At each end of a bag sealer's steel pressing bar, a sprung terminal at 19 V must be held clear of the earthed metal. The bar is 6.35 mm thick, with an open-ended slot from 5 to 26 mm above its lower edge. Depths below run outwards from the slot's inner face, which has an M3 thread at height 10.5.

The terminal is an upright steel leaf, 4.6 mm wide, its inner face at depth 12.5. A 2.2 mm tapping screw holds it at height 19, and it must not turn. A wire is hooked and soldered through it at height 23.3, which needs room behind. Below height 15 the leaf flexes, pulled inwards with about 5 N by a ribbon that reaches 250 C for a second or two at a time. Two go in each machine, so 4,000 a year.

Heat nearby and a screw thread in a small section rule out most cheap plastics, and a mould isn't worth it for so simple a block. I mill it from phenolic laminate, with the plies across the screws so that the tapping screw doesn't split them apart.

The block is as thick as the bar and 20.8 mm high, which leaves 0.1 mm above and below in the slot. It is 13.3 mm deep on both sides of the leaf. Everything is cut from the outer end:

- The lower part is only 6 mm deep. The M3 screw's head sits there, behind the flexing leaf and clear of it.
- The top is cut back to 10 mm, which gives the soldered wire 2.5 mm behind the leaf.
- A groove 4.76 mm wide and 0.8 mm deep takes the leaf with 0.16 mm of play and keeps it from turning on its single screw.

The M3 screw passes through a 3.2 mm hole; the tapping screw gets a 1.9 mm pilot, 10 mm deep.

The part in CadQuery (millimetres):

```python
"""Insulator."""

import cadquery as cq

BAR_T = 6.35
M3_CLOSE = 3.2
SEAT_X = 151
BLOCK_X = 138.5
SLOT_Z = (5, 26)
SLOT_PLAY = 0.1
SEAT_Z, SEAT_WIDTH, SEAT_DEPTH, BLOCK_WAIST, BLOCK_STEP = (15.5, 22), 4.76, 0.8, 6, 10
BLOCK_SCREW_Z = 10.5
LEAF_SCREW_Z = 19
LEAF_PILOT = 1.9
LEAF_PILOT_DEPTH = 10

BLOCK_SEAT, BLOCK_Z = SEAT_X - BLOCK_X, (SLOT_Z[0] + SLOT_PLAY, SLOT_Z[1] - SLOT_PLAY)
BLOCK_LENGTH = BLOCK_SEAT + SEAT_DEPTH

insulator = (
    cq.Workplane("XZ")
    .moveTo(0, BLOCK_Z[0])
    .lineTo(BLOCK_WAIST, BLOCK_Z[0])
    .lineTo(BLOCK_WAIST, SEAT_Z[0])  # room for its screw's head
    .lineTo(BLOCK_LENGTH, SEAT_Z[0])
    .lineTo(BLOCK_LENGTH, SEAT_Z[1])
    .lineTo(BLOCK_STEP, SEAT_Z[1])  # room behind the solder eye
    .lineTo(BLOCK_STEP, BLOCK_Z[1])
    .lineTo(0, BLOCK_Z[1])
    .close()
    .extrude(BAR_T / 2, both=True)
)

# the groove keeps the leaf from turning
groove = (
    cq.Workplane("YZ", origin=(BLOCK_SEAT, 0, sum(SEAT_Z) / 2))
    .rect(SEAT_WIDTH, SEAT_Z[1] - SEAT_Z[0])
    .extrude(SEAT_DEPTH)
)
block_screw = (
    cq.Workplane("YZ", origin=(0, 0, BLOCK_SCREW_Z))
    .circle(M3_CLOSE / 2)
    .extrude(BLOCK_LENGTH)
)
leaf_pilot = (
    cq.Workplane("YZ", origin=(BLOCK_SEAT, 0, LEAF_SCREW_Z))
    .circle(LEAF_PILOT / 2)
    .extrude(-LEAF_PILOT_DEPTH)
)

result = insulator.cut(groove).cut(block_screw).cut(leaf_pilot)
```
